- Screen beside a rover's rear wheel: keeps thrown snow out of the gap between frame and rear deck.
- Heights are above the ground, lengths behind the midpoint between the axles.
- Hangs from a slotted deck rail, centre height 825 mm, on two M8 screws 560 and 780 mm back. Spacers hold it 60 mm inside the rail.
- Must cover heights from 740 to 790 mm, from 450 to 930 mm back.
- A side cover in the same plane ends 438 mm back.
- The rear spring crosses this plane below 690 mm.
- On the right side a hot silencer also crosses it, up to 707 mm high, from 656 to 926 mm back.
- On the right side a splice plate under the deck rail crosses it too, from 690 to 730 mm back, with its underside at 800 mm.
- Load: snow clods and wind. 4 a year, one for each side.

Nothing rests on this screen, so a flat 2 mm sheet of 5052-H32 is enough, cut by laser and powder coated.

The strip runs from 730 to 795 mm high and from 440 to 960 mm back. Its front edge leaves 2 mm to the side cover, and its lower edge stays 40 mm above the spring's highest crossing and 23 mm above the silencer. The rear end slopes in by 20 mm toward the bottom.

The splice plate on the right side sets the upper edge. Its underside lies at 800 mm, so a strip of that height would touch it; 795 mm leaves a gap of 5 mm and still covers the 790 mm asked for.

Only two tabs, each 50 mm wide, rise to the rail's height. They carry the 9 mm screw holes at 825 mm; between them the space beside the rail stays open. Corners are rounded at 10 mm. Without bends the sheet has no hand, so the same piece fits left and right.

The part in OpenSCAD (millimetres):

```openscad
// Rear valance.

$fn = 96;
eps = 0.01;

CLEAR_8 = 9;
TUBE = 30;
TOP_Z = 790;
TOP_FACE = TOP_Z + TUBE / 2;
PROFILE = 40;
HALF = PROFILE / 2;
REAR_RAIL_Z = 825;
REAR_TOP = REAR_RAIL_Z + HALF;
SIDE_COVER_T = 2;
SIDE_COVER_TOP = TOP_FACE - 5;
VALANCE_XS = [-960, -440];
VALANCE_Z = 730;
VALANCE_TAB_XS = [-560, -780];

rear = VALANCE_XS[0];
front = VALANCE_XS[1];
top = SIDE_COVER_TOP - 5;  // clears the splice plate under the right rail
corner_r = 10;

tabs = [
    for (x = VALANCE_TAB_XS)
        each [
            [x + 25, top],
            [x + 25, REAR_TOP - 2],
            [x - 25, REAR_TOP - 2],
            [x - 25, top]
        ]
];

// Rounds the outer and the inner corners of a profile.
module rounded(r) {
    offset(r = r) offset(delta = -r)
        offset(r = -r) offset(delta = r)
            children();
}

module outline() {
    rounded(corner_r)
        polygon(concat(
            [[front, VALANCE_Z], [front, top]],
            tabs,
            [[rear, top], [rear + 20, VALANCE_Z]]
        ));
}

module holes(d, xs, y) {
    for (x = xs)
        translate([x, y, 0])
            cylinder(d = d, h = SIDE_COVER_T + 2 * eps, center = true);
}

module valance() {
    difference() {
        linear_extrude(height = SIDE_COVER_T, center = true)
            outline();
        holes(CLEAR_8, VALANCE_TAB_XS, REAR_RAIL_Z);
    }
}

valance();
```
